- Joins a folding hand lever to the end of a vise screw, and pulls off by hand.
- Datum: a 26 mm shoulder on the screw, on the screw's axis. Beyond it stands a drive square, 12.85 mm across flats and 19.5 mm long, with rounded corners.
- The lever is a 13 mm round bar. Its end is a ball of 6.5 mm radius with a 5.2 mm cross hole and two flats 10 mm apart, which run on along the bar to 18 mm from the hole's centre.
- The lever pivots on the screw's axis. It works square to the screw and folds outward until it is in line with it, with a stop at both ends of this swing.
- Torque: up to 35 N·m, either way.
- Chips and oil get into everything. 1,500 a year.

I turn a plain C45 cylinder, 26 mm in diameter to match the shoulder and 47 mm long. One end has a 13 mm square, 20 mm deep, which slips on with 0.15 mm of play and leaves 3.8 mm of wall at the corners. It is broached after a 13.5 mm pilot hole, so the broach cuts only the corners. The pilot runs 3 mm deeper to take chips.

The lever's slot is 10.2 mm wide and open to one side and the end. The pivot lies 34 mm from the mouth. The slot's floor, 6.55 mm below it, stops the lever square to the screw, and the slot's closed, rounded side stops it in line. About 4.4 mm of solid steel remains between pilot and slot, so long as the pilot is finished with a flat-bottomed tool, as drawn. A 118° drill taken to the full 23 mm would run 4.1 mm deeper at its point and leave only 0.4 mm.

A 5 mm hole across both cheeks holds a pressed pin. The cheeks, not the pin, pass the turning force. The outer end is rounded by 8 mm for the hand.

CAD program (OpenSCAD, mm):

```openscad
// Socket.

$fn = 96;

PLAY = 0.05;
CROSS_PIN_D = 5;
SQUARE = 13;
SQUARE_L = 20;
SOCKET_D = 26;
SOCKET_L = 47;
SOCKET_END_R = 8;
SOCKET_PILOT = [13.5, 23];  // it slips on the square
LEVER_D = 13;
LEVER_Z = 34;
SLOT_END = 3.2;
SLOT_FLOOR = LEVER_Z - LEVER_D / 2 - PLAY;
FORK_GAP = 10.2;

r = SOCKET_D / 2;
pilot_d = SOCKET_PILOT[0];
pilot_depth = SOCKET_PILOT[1];
eps = 0.01;

module socket() {
    end_arc = [
        for (i = [0 : $fn / 4])
            let (a = i * 360 / $fn)
            [r - SOCKET_END_R + SOCKET_END_R * cos(a),
             SOCKET_L - SOCKET_END_R + SOCKET_END_R * sin(a)]
    ];
    rotate_extrude()
        polygon(concat([[0, 0], [r - 1, 0], [r, 1]], end_arc, [[0, SOCKET_L]]));
}

module pilot() {
    translate([0, 0, -eps])
        cylinder(d = pilot_d, h = pilot_depth + eps);
}

module square_hole() {
    translate([-SQUARE / 2, -SQUARE / 2, -eps])
        cube([SQUARE, SQUARE, SQUARE_L + eps]);
}

module slot() {
    translate([0, 0, SLOT_FLOOR])
        linear_extrude(SOCKET_L)
            hull()
                for (x = [-SOCKET_D, SLOT_END])
                    translate([x, 0])
                        circle(d = FORK_GAP);
}

module lever_pin() {
    translate([0, 0, LEVER_Z])
        rotate([90, 0, 0])
            cylinder(d = CROSS_PIN_D, h = 2 * (r + 1), center = true);
}

difference() {
    socket();
    pilot();
    square_hole();
    slot();
    lever_pin();
}
```
